Background: the uppermost of three straps that hold a patient's foot in a brace's shoe. A therapist closes it with one hand.

What it meets:
- The shoe's upper, over the instep. The crown is 98 mm above the sole's top and 80 mm ahead of the ankle axis. From there the strap runs down and back, 48 degrees from vertical.
- The inner side of the upper, to which it can be sewn.
- On the outer side a hook tape, 20 mm wide and 1 mm thick, to be sewn under it. The tape starts 3 mm from the instep's middle and ends 61 mm below the crown, measured along the strap's slope. It closes on a loop tape of the same thickness, sewn to the upper.

It takes a hand pull of 80 N, opened and closed several times a day. Needed: 100 a year.

Leather 2 mm thick and 25 mm wide carries 80 N at under 2 MPa, even at its stitch furrows, and covers the 20 mm tape with 2.5 mm to spare on each side.

A straight strip would gape on the curved instep, so the leather is shaped over the lasted upper with the tapes in place. On the outer side it lies 2 mm higher, over both tapes. It climbs to that height gradually on the inner side, where a step would press on the instep.

Both ends reach 76 mm down the slope. On the outer side that leaves 15 mm beyond the hook tape as a free end to grip. Two cross seams hold the tape: one 3.5 mm inside its lower end, where peeling starts, and one 25 mm from the instep's middle.

The model, in CadQuery:

```python
"""Ankle strap. The origin is the crown, not the sole's top: z points up the strap's slope, 48 degrees forward of vertical, and y toward the inner side."""

import math
import cadquery as cq

STRAP_W = 25
SEAM_W, SEAM_DEPTH, SEAM_EDGE = 0.8, 0.3, 3.5  # the furrow that a row of stitches draws in a strap; its distance from the edge
LEATHER_T = 2
LAST = [(-16, -325, 54, 53, 45, 3.7), (2, -283, 53, 51, 44, 3.6), (20, -228, 52, 48, 42.5, 3.2), (38, -175, 50, 43, 41, 2.85), (56, -132, 47, 39, 38.5, 2.6),
        (74, -103, 44, 36, 36, 2.45), (92, -81, 41.5, 34, 34, 2.35), (110, -64, 39.5, 32, 32.5, 2.25), (128, -52, 38, 31, 31.5, 2.2)]
INSTEP = [(-80, 98, 48, 76), (-119, 70, 48, 71), (-156, 50, 43, 53)]  # each strap: crown x, z, lean, length down the side
PULL_TAB, CROWN_SEAM = 15, 25    # a strap's free end, beyond its hook tape; its upper cross seam, from the instep's middle
TAPE_T = 1
STRAP_RAMP = (4, 28)


def last_point(row, turn):
    z, toe, heel, fore, hind, n = row
    c, s = math.cos(turn), math.sin(turn)
    k = (abs(c) ** n + abs(s) ** n) ** (-1 / n)
    return cq.Vector((toe + heel) / 2 + (heel - toe) / 2 * c * k, ((fore + hind) / 2 + (hind - fore) / 2 * c * k) * s * k, z)


def last(grown, tapes=0):
    """The shoemaker's last, with so much leather on it, and so much more on its outer side."""
    sections, count = [], 40
    for i, row in enumerate(LAST):
        below, above, points = LAST[max(i - 1, 0)], LAST[min(i + 1, len(LAST) - 1)], []
        for turn in (2 * math.pi * k / count for k in range(count)):
            out = (last_point(row, turn + 0.01) - last_point(row, turn - 0.01)).cross(cq.Vector(0, 0, 1)).normalized()
            rise = last_point(above, turn) - last_point(below, turn)
            ramp = min(max((last_point(row, turn).y - STRAP_RAMP[0]) / (STRAP_RAMP[1] - STRAP_RAMP[0]), 0), 1)
            points.append(last_point(row, turn) + out * (grown + tapes * math.cos(ramp * math.pi / 2) ** 2) * math.hypot(1, rise.dot(out) / rise.z))
        edge = cq.Edge.makeSpline(points, periodic=True, parameters=list(range(count + 1)))
        sections.append(cq.Wire.assembleEdges([edge]))
    return cq.Solid.makeLoft(sections)


STRAP_SEAT = LEATHER_T + 0.05
TAPES_T = 2 * TAPE_T

x, z, lean, length = INSTEP[0]
on_last = cq.Location((0, 0, 0), (0, lean, 0)) * cq.Location((-x, 0, -z))
end = -length

seams = (
    cq.Workplane("XY")
    .box(STRAP_W + 2, 70, SEAM_W)
    .translate((0, -35, end + PULL_TAB + SEAM_EDGE))
    .union(cq.Workplane("XY").box(STRAP_W + 2, SEAM_W, 2 * STRAP_W).translate((0, -CROWN_SEAM, 0)))
    .cut(cq.Workplane(obj=last(STRAP_SEAT + LEATHER_T - SEAM_DEPTH, TAPES_T).moved(on_last)))
)

result = (
    cq.Workplane("XY", origin=(0, 0, end))
    .box(STRAP_W, 140, 120, centered=(True, True, False))
    .intersect(cq.Workplane(obj=last(STRAP_SEAT + LEATHER_T, TAPES_T).moved(on_last)))
    .cut(cq.Workplane(obj=last(STRAP_SEAT, TAPES_T).moved(on_last)))
    .cut(seams)
)
```
